- Joins the plus end of one AA cell to the minus end of the next, in battery bays of a toy and its remote.
- Datum: midway between the two cells; z = 0 at the bay's outer face.
- Cell axes: 7.25 mm to each side, at z = 9. The plus cap stands at least 1.0 mm proud.
- The bay has a slot 27.9 mm wide and about 0.7 mm deep, open at the bottom, up to z = 16.5. The door closes it from below, at z = 3.15 at the highest. Glue keeps the contact in the slot while the door is open.
- Lips at both ends of the slot stand 1.55 mm in front of its back wall. A cell put in backwards must not make contact.
- A wire spring, 3.8 mm inside, is soldered on at the minus cell and pushes with 3.8 N.
- Current: up to 2 A.
- 300,000 a year.

The contact only has to conduct, take solder and slide into a slot, so flat strip does the job. At 300,000 a year it is stamped from 0.3 mm DC01 steel and nickel-plated, which keeps the contact points clean and solders well. At 2 A the strip drops about 1 mV, so brass or bronze would gain nothing.

The plate is 27.5 mm wide and runs from z = 3.2 to 16.4, with 0.4 mm corners that don't catch in the slot.

Two embossed pips, 0.6 mm high, stand on the cells' axes. Their tops lie 1.55 - 0.3 - 0.6 = 0.65 mm behind the lips. A 1.0 mm cap reaches them; the flat end of a reversed cell stops at the lips. The other pip centres the spring, since its 3.6 mm foot fits inside the coil.

The 1.5 mm hole between the pips is the die's pilot, which keeps pips and outline in step.

The model, in CadQuery:

```python
"""Bridge contact."""

import cadquery as cq

CELL_PITCH = 14.5
CELL_Z = 9.0
PLATE_T, PLATE_Z, PLATE_EDGE, PLATE_R, EYELET_Z, EYELET_D = 0.3, (3.2, 16.4), 0.75, 0.4, 19.8, 1.5
PIP_D, PIP_H = 2.4, 0.6  # the slots' lips stand 0.7 at most before a pip: a cap of 1.0 reaches it, a reversed cell doesn't


def plate_y(cells, first, span):
    return (first + (span - cells) / 2) * CELL_PITCH


def contact_outline(span):
    """x across the bay, y up from the door's outer face."""
    half, (low, high) = span * CELL_PITCH / 2 - PLATE_EDGE, PLATE_Z
    tab = [(1.6, high), (1.6, high + 5), (-1.6, high + 5), (-1.6, high)] if span == 1 else []
    return [(-half, low), (half, low), (half, high), *tab, (-half, high)]


def contact_hole(span):
    """The die's pilot hole, which is an end contact's solder eye."""
    return 0, EYELET_Z if span == 1 else CELL_Z


def contact_pips(span):
    return [(plate_y(span, k, 1), CELL_Z) for k in range(span)]


span = 2

flat = (
    cq.Workplane("XY")
    .polyline(contact_outline(span))
    .close()
    .extrude(PLATE_T)
    .edges("|Z")
    .fillet(PLATE_R)
    .faces(">Z")
    .workplane(origin=(0, 0, 0))
    .moveTo(*contact_hole(span))
    .hole(EYELET_D)
)

pip = cq.Solid.makeCone(PIP_D / 2 + PIP_H, PIP_D / 2, PIP_H)
pips = cq.Workplane("XY").pushPoints(contact_pips(span)).eachpoint(lambda loc: pip.moved(loc), True)

contact = flat.union(pips.translate((0, 0, PLATE_T))).cut(pips)

result = contact
```
